The forearm of a 10 kg robot holds the wrist in a fork and houses its two motors. From the wrist centre, x rearward, y to the far side, z up, in mm:
- Roll shaft: face at x 477, 68 spigot 3 high, twelve M5 on 90, 6 dowel at radius 43. Leads enter through it.
- Wrist: 68 wide, turning about y, 125° each way from straight ahead; 101 across round that axis, its nose 73 across as far as 82 out and, from 74 out, 73 wide too.
- Wrist reducer: 62 pilot, 79 flange seated at y 52, eight M4 on 71.
- Bearing carrier: 62 pilot, 78 flange seated at y −44, four M3 on 70.
- Motors: 40 square, 103 long, lying along y at x 157.5 (plate seat y 64, body inward) and x 265 (y −44, likewise). Each plate: two M5, z ±30.
- Belts: one from each motor to the wrist's axis, at y 74.5 to 83.5 and −54.5 to −63.5; pulleys up to 38 across, from y 72 and −52 outward.
- Covers: faces at y −55 and 75; M4 at radius 45.5 round the wrist, every 45° except rearward. Far cover also x 190, z ±45.5 and x 329, z ±32; near cover x 214 and 326, z 0.
- Lead clip: M4, x 214, z 16.

Load: 300 N, 100 ahead of the wrist. Splashes. 200 yearly.

Fork, motor bay and neck are one A356 sand casting with cores, because 200 a year doesn't pay for a die and the weight hangs at the end of the arm. It is aged, then milled from five sides.

The cheeks stand 72 mm apart, 2 mm clear of the wrist on each side, and are cast with stock and milled there. The nose's round end is 1 mm wider than the gap, but even at 125° the part of it that could touch them stays 74 × sin 55° − 6 × cos 55° = 57 mm above or below the wrist's axis, and the cheeks end at 53 mm. A 103 mm motor doesn't fit between them, so 46 mm high windows open the side walls and let both motors reach across. The walls are about 6 mm.

The neck is a 77 mm tube with a 63 mm bore. Its outside leaves 2 mm beside the M5 heads on the 90 mm circle. At its rear the load gives 300 N × 565 mm = 170 N m, only 7 MPa, so there's ample strength.

The end flange is 104 mm across and 12 mm thick. Raised rails carry the motor plates, and the near cover's two middle screws pass through bosses from inside.

The model, in CadQuery:

```python
"""Forearm."""

import math
import cadquery as cq

DRILL_POINT = 140
WAYS = {"+X": (1, 0, 0), "-Y": (0, -1, 0), "+Y": (0, 1, 0), "+Z": (0, 0, 1)}


def facing(way, x=0, y=0, z=0):
    """The plane through a point that looks along an axis."""
    return cq.Plane(origin=(x, y, z), xDir=(0, 1, 0) if "X" in way else (1, 0, 0), normal=WAYS[way])


def polar(r, angle):
    return (r * math.cos(math.radians(angle)), r * math.sin(math.radians(angle)))


def ring(count, pcd, start=0):
    return [polar(pcd / 2, start + k * 360 / count) for k in range(count)]


PITCH = {3: 0.5, 4: 0.7, 5: 0.8}
CLEAR = {4: 4.5, 5: 5.5}
DOWEL_D = 6
DOWEL_L = 16
EDGE_BREAK = 0.5
ZERO_W = 5  # of the zeroing gauge and pin
FOREARM_L = 660
J4_OUT_X = -100
J5_CENTRES = 157.5
J6_CENTRES = 265
PLATE_L = 42
PLATE_SPOTS = [(0, -30), (0, 30)]
COLLAR_D = 104
COLLAR_Z1 = 83
COLLAR_PILOT = 68
FORK_L, FORK_H, FORK_GAP, FORK_WALL = 297, 106, 72, 6
NEAR_Y, FAR_Y = 55, 75  # of the covers' faces: the far side houses the J5 reducer
NECK_D, NECK_WALL, NECK_FLANGE_T = 77, 7, 12
NECK_X = FOREARM_L + J4_OUT_X - COLLAR_Z1
CROTCH = [(113, 60), (70, 12)]
POCKET_Y, WINDOW_H, PLATE_DEPTH = 42, 46, 11
NEAR_LEDGE, FAR_LEDGE = NEAR_Y - PLATE_DEPTH, FAR_Y - PLATE_DEPTH  # where the motor plates lie
COVER_R = 45.5
COVER_SPOTS = [polar(COVER_R, a) for a in range(45, 360, 45)]
TAIL_SPOTS = [(190, COVER_R), (190, -COVER_R), *[(FORK_L + x, z) for x, z in (polar(COVER_R, 45), polar(COVER_R, -45))]]  # far cover
TIE_SPOTS = [(214, 0), (326, 0)]  # near cover, from inside
LABELS, LABEL_L, LABEL_W, LABEL_Z = [(x, y) for x in (161, 268) for y in (-36, 36)], 25, 6, 51.5  # the recesses' floors; their walls lie at 45 degrees
J5_FLANGE_D = 79
J5_PILOT_D = 62
J5_SEAT_Y = 52
CARTRIDGE_L = 9

NEAR_FACE, FAR_FACE = facing("-Y", y=-NEAR_Y), facing("+Y", y=FAR_Y)
NECK_FACE = facing("+X", NECK_X)
J5_SEAT_FACE, CARTRIDGE_FACE = facing("+Y", y=J5_SEAT_Y), facing("-Y", y=-NEAR_LEDGE)


def turn(section, on):
    """Revolves a section of corners (diameter, height) about the plane's normal."""
    half = cq.Plane(origin=on.origin, xDir=on.xDir, normal=-on.yDir)
    return cq.Workplane(half).polyline([(d / 2, h) for d, h in section]).close().revolve(360, (0, 0, 0), (0, 1, 0))


def drill(face, spots, d, depth, kind="drill"):
    """A hole pattern: threads at their major diameter, each drilled hole with its point. The face looks out of the metal; kind is drill, flat (counterbore), tap or ream."""
    pilot_d, pilot_depth = d, depth
    if kind == "tap":
        pilot_d, pilot_depth = round(d - PITCH[d] + 0.01, 1), depth + 3 * PITCH[d]
    elif kind == "ream":
        pilot_d, pilot_depth = d - 0.2, depth + 1
    point = 0 if kind == "flat" else pilot_d / 2 / math.tan(math.radians(DRILL_POINT / 2))
    section = [(0, 0), (d, 0), (d, -depth), (pilot_d, -depth), (pilot_d, -pilot_depth), (0, -pilot_depth - point)]
    tool = turn(list(dict.fromkeys(section)), cq.Plane.XY()).val()
    return cq.Workplane(face).pushPoints(spots).eachpoint(lambda place: tool.moved(place), True)


def bore(face, d, depth, lead=0):
    """A machined bore with a flat floor. lead: its lead-in chamfer."""
    mouth = [(d + 2 * lead, 0), (d, -lead)] if lead else [(d, 0)]
    return turn([(0, 0), *mouth, (d, -depth), (0, -depth)], face)


def zero_mark(face, length, depth):
    """A slot for the zeroing gauge, from the face's origin along x. The gauge enters the slots of both links only at the axis's zero."""
    return (
        cq.Workplane(face)
        .workplane(offset=-depth)
        .center(length / 2, 0)
        .slot2D(length + ZERO_W, ZERO_W)
        .extrude(depth + 2)
    )


def pads(face, spots, width, height, radius, length):
    """Rectangular pads or pockets along the plane's normal."""
    return cq.Workplane(face).pushPoints(spots).rect(width, height).extrude(length).edges("|Y").fillet(radius)


def fork_outline(height, on):
    return cq.Workplane(on).center(FORK_L / 2, 0).slot2D(FORK_L + height, height)


def belt_room(face):
    return (
        cq.Workplane(face)
        .moveTo(20, -25)
        .lineTo(42, -25)
        .lineTo(42, -inside / 2)
        .lineTo(FORK_L, -inside / 2)
        .threePointArc((FORK_L + inside / 2, 0), (FORK_L, inside / 2))
        .lineTo(42, inside / 2)
        .lineTo(42, 25)
        .lineTo(20, 25)
        .close()
        .extrude(FAR_Y)
    )


inside = FORK_H - 2 * FORK_WALL - 2
flange_x = NECK_X - NECK_FLANGE_T
(mouth_x, mouth_z), (tip_x, tip_z) = CROTCH

neck = (
    cq.Workplane("XY")
    .moveTo(FORK_L, 0)
    .lineTo(FORK_L + 14, NECK_D / 2 + 11)
    .lineTo(FORK_L + 50, NECK_D / 2)
    .lineTo(flange_x - 1.5, NECK_D / 2)
    .tangentArcPoint((1.5, 1.5))
    .lineTo(flange_x, COLLAR_D / 2 - 1)
    .tangentArcPoint((1, 1))
    .lineTo(NECK_X - EDGE_BREAK, COLLAR_D / 2)
    .lineTo(NECK_X, COLLAR_D / 2 - EDGE_BREAK)
    .lineTo(NECK_X, 0)
    .close()
    .revolve(360, (0, 0, 0), (1, 0, 0))
    .edges(cq.selectors.NearestToPointSelector((FORK_L + 50, 0, 0)))
    .fillet(40)
)

gap = (
    cq.Workplane(facing("-Y", y=FORK_GAP / 2))
    .polyline([(-FORK_H, -mouth_z), (mouth_x, -mouth_z), (tip_x, -tip_z), (tip_x, tip_z), (mouth_x, mouth_z), (-FORK_H, mouth_z)])
    .close()
    .extrude(FORK_GAP)
    .edges("|Y")
    .edges(">>X[1]")
    .fillet(22)
)


def on_gap_rim(edge):
    """The outer edges of the cheeks' inner faces and of the crotch."""
    b = edge.BoundingBox()
    return (
        b.xmax < mouth_x
        and max(-b.ymin, b.ymax) < FORK_GAP / 2 + 0.01
        and (b.xmin < 1 or min(abs(b.zmin), abs(b.zmax)) > FORK_H / 2 - 1.5)
    )


forearm = (
    fork_outline(FORK_H, facing("-Y"))
    .extrude(NEAR_Y, taper=1)
    .union(fork_outline(FORK_H, facing("+Y")).extrude(FAR_Y, taper=1))
    .union(neck)
    .cut(gap)
)
forearm = forearm.edges().filter(on_gap_rim).fillet(3)

# the motors' room
bay = (
    fork_outline(inside, facing("-Y", y=FORK_GAP / 2))
    .extrude(FORK_GAP)
    .cut(gap.translate((9, 0, 0)))
    .faces("<Y or >Y")
    .edges()
    .fillet(4)
)
forearm = forearm.cut(bay)
forearm = forearm.cut(bore(NECK_FACE, NECK_D - 2 * NECK_WALL, NECK_X - FORK_L - 10))

# the belts' rooms
near_floor, far_floor = facing("-Y", y=-POCKET_Y), facing("+Y", y=POCKET_Y)
posts = cq.Workplane(far_floor).pushPoints(TAIL_SPOTS).circle(6).extrude(FAR_Y)
forearm = forearm.cut(belt_room(near_floor)).cut(belt_room(far_floor).cut(posts))

# bosses and pads, rooted 1 mm below the rooms' floors
root_y = POCKET_Y - 1
near_root, far_root = facing("-Y", y=-root_y), facing("+Y", y=root_y)
room_d = J5_FLANGE_D + 2
forearm = (
    forearm
    .union(cq.Workplane(far_root).circle(room_d / 2 + 1).extrude(J5_SEAT_Y + 2 - root_y))
    .union(cq.Workplane(near_root).circle(room_d / 2 + 1).extrude(NEAR_LEDGE + 2 - root_y))
    .union(pads(facing("+Y", J5_CENTRES, root_y), PLATE_SPOTS, PLATE_L + 8, 13, 3, FAR_LEDGE - root_y))
    .union(pads(facing("-Y", J6_CENTRES, -root_y), PLATE_SPOTS, PLATE_L + 8, 13, 3, NEAR_LEDGE - root_y))
    .union(cq.Workplane(near_root).pushPoints(TIE_SPOTS).circle(8).extrude(NEAR_Y - root_y, taper=3))
)

# windows between the motors' room and the belts' rooms
window_y = FORK_GAP / 2 - 1
forearm = (
    forearm
    .cut(pads(facing("-Y", y=-window_y), [(J5_CENTRES + 7, 0), (J6_CENTRES + 7, 0)], 68, WINDOW_H, 4, FAR_Y))
    .cut(pads(facing("+Y", y=window_y), [(233, 0)], 206, WINDOW_H, 4, FAR_Y))
)

labels = cq.Workplane(facing("+Z", z=LABEL_Z)).pushPoints(LABELS).slot2D(LABEL_L, LABEL_W).extrude(3, taper=-45)
forearm = forearm.cut(labels)

# over the cartridge and the J5 unit, then their seats and the neck's
forearm = (
    forearm
    .cut(bore(NEAR_FACE, room_d, NEAR_Y - NEAR_LEDGE))
    .cut(bore(FAR_FACE, room_d, FAR_Y - J5_SEAT_Y))
    .cut(bore(J5_SEAT_FACE, J5_PILOT_D, J5_SEAT_Y - FORK_GAP / 2 + 2, 0.5))
    .cut(bore(CARTRIDGE_FACE, J5_PILOT_D, CARTRIDGE_L + 1, 0.5))
    .cut(bore(NECK_FACE, COLLAR_PILOT, 4, 0.5))
)

forearm = (
    forearm
    .cut(drill(NEAR_FACE, COVER_SPOTS, 4, 13, "tap"))
    .cut(drill(FAR_FACE, COVER_SPOTS + TAIL_SPOTS, 4, 13, "tap"))
    .cut(drill(NEAR_FACE, TIE_SPOTS, CLEAR[4], 21))
    .cut(drill(facing("+Y", y=-FORK_GAP / 2), TIE_SPOTS, 8, 2, "flat"))
    .cut(drill(J5_SEAT_FACE, ring(8, 71, 22.5), 4, 11, "tap"))
    .cut(drill(CARTRIDGE_FACE, ring(4, 70, 45), 3, CARTRIDGE_L, "tap"))
    .cut(drill(near_floor, [(TIE_SPOTS[0][0], 16)], 4, POCKET_Y - FORK_GAP / 2 + 2, "tap"))
    .cut(drill(facing("+Y", J5_CENTRES, FAR_LEDGE), PLATE_SPOTS, 5, 11, "tap"))
    .cut(drill(facing("-Y", J6_CENTRES, -NEAR_LEDGE), PLATE_SPOTS, 5, 11, "tap"))
    .cut(drill(NECK_FACE, ring(12, 90, 15), CLEAR[5], NECK_FLANGE_T + 2))
    .cut(drill(NECK_FACE, [(43, 0)], DOWEL_D, DOWEL_L / 2, "ream"))
)

neck_zero = cq.Plane(origin=(NECK_X, 0, 1 - COLLAR_D / 2), xDir=(0, 0, -1), normal=(1, 0, 0))
cheek_zero = cq.Plane(origin=(0, FORK_GAP / 2 - 3, FORK_H / 2), xDir=(0, 1, 0), normal=(0, 0, 1))
forearm = forearm.cut(zero_mark(neck_zero, 6, 6)).cut(zero_mark(cheek_zero, 8, 4))

result = forearm
```
